The wheels of a tracked pool robot are split, so that the endless track can be slid on. This part is the outer half. z counts outward from the outer side of the track's guide groove; mm.

- The track's inside runs at radius 75 and reaches z 28. Its guide rib, ending at z −1, must not wander outward.
- The inner half offers three bosses at radius 15.5, tops at z 19, with pilots for 4.2 x 16 screws. Its rim, 142.8 across, reaches z 5.5.
- An axle end with a washer 15 across reaches z 17; its screw head, 9.5 across, reaches z 20.
- The track's two strands pull the wheel with about 22 N each, 44 N together; in a knock, 260 N acts on the outer edge.
- Screw heads must lie below the surface. Beyond z 45 only the track's soft fins may reach.
- Chlorinated, salted water and sun.
- Annual need: 6,000.

A cup does this job: its side is the drum under the track, its mouth is the wall of the guide groove, and its face closes the wheel. I mould it in ASA for sun and pool water, with walls of about 3. The posts are thinner, with walls of 2.2, and so is the face: from 3 at its middle it falls to 1.9 at radius 47, at the foot of the dish's step.

The side is 150 across at the mouth and 30.5 deep, so it ends 2.5 beyond the track's edge at z 28. Its outer corner is rounded by 3.5, which leaves only the last 1 of the belt without support. The mouth slips over the inner half's rim with about 0.35 of clearance, which centres it. The mouth also has 20 notches.

Three hollow posts, 13.4 across, reach down from the face to the bosses at z 19. The screws sit at the bottom of their wells on a floor 2.5 thick, their heads about 3 below the surface. The face is dished by 3, and its inside at z 24.5 clears the axle's screw. Posts, wells and notches all lie along the axis, so the mould needs no slides.

The part in build123d (millimetres):

```python
"""Wheel cover. The outer half of the drum, a dished cup; its notched mouth is on z = 0."""

import math
from build123d import *

WHEEL_R = 75
COVER_H = 30.5
COVER_SEAT = 19
COVER_NOTCHES = 20
COVER_SCREW_R, COVER_SCREWS = 15.5, 3
WALL = 3
PANEL = 2.5
CLEAR = 4.5


def half_section(*points, blends=()):
    """A face through (r, z) points, to revolve about z; blends are the corners that are rounded."""
    with BuildSketch(Plane.XZ) as face:
        Polygon(*points, align=None)
        for corner in blends:
            fillet(face.vertices().sort_by_distance(corner)[0], 1)
    return face.sketch


def post(d, height, lean=0.6):
    """A drafted boss or core pin, d across at z = 0; a negative height hangs down."""
    with BuildPart() as part:
        revolve(half_section((0, 0), (d / 2, 0), (d / 2 - abs(height) * math.tan(math.radians(lean)), height), (0, height)), Axis.Z)
    return part.part


def block(length, width, height, corner=0, lean=0.6):
    """A drafted rib, pad or pocket that stands on z = 0; a negative height hangs down."""
    with BuildPart() as part:
        with BuildSketch(Plane.XY if height > 0 else -Plane.XY):
            RectangleRounded(length, width, corner) if corner else Rectangle(length, width)
        extrude(amount=abs(height), taper=lean)
    return part.part


def polar(r, count, start=0):
    return [(r * math.cos(math.radians(start + 360 * k / count)), r * math.sin(math.radians(start + 360 * k / count))) for k in range(count)]


def level(z, spots):
    return [(x, y, z) for x, y in spots]


def cover_screws():
    return polar(COVER_SCREW_R, COVER_SCREWS, -90)


def cover_notches():
    with BuildPart() as notches:
        with PolarLocations(WHEEL_R - 1, COVER_NOTCHES, 180 / COVER_NOTCHES):
            add(block(7, 8, 5, lean=3))
    return notches.part


r, h = WHEEL_R, COVER_H
with BuildPart() as cover:
    with BuildSketch(Plane.XZ) as section:
        Polygon((r - 3.2, 0), (r, 0), (r - 0.3, h), (58, h), (57, h - 0.7), (49, h - 1), (47, h - 1.7), (0, h - 3), (0, h - 3 - WALL), (58, h - WALL), (r - 3.5, h - WALL), align=None)
        fillet(section.vertices().group_by(Axis.Y)[-1].sort_by(Axis.X)[-1], 3.5)
    revolve(axis=Axis.Z)
    add(cover_notches(), mode=Mode.SUBTRACT)
    with Locations(*level(h - 4, cover_screws())):
        add(post(13.4, COVER_SEAT - h + 4, 1))
    with Locations(*level(h, cover_screws())):
        add(post(9.2, COVER_SEAT + PANEL - h, 1), mode=Mode.SUBTRACT)
        Hole(CLEAR / 2)

result = cover.part
```
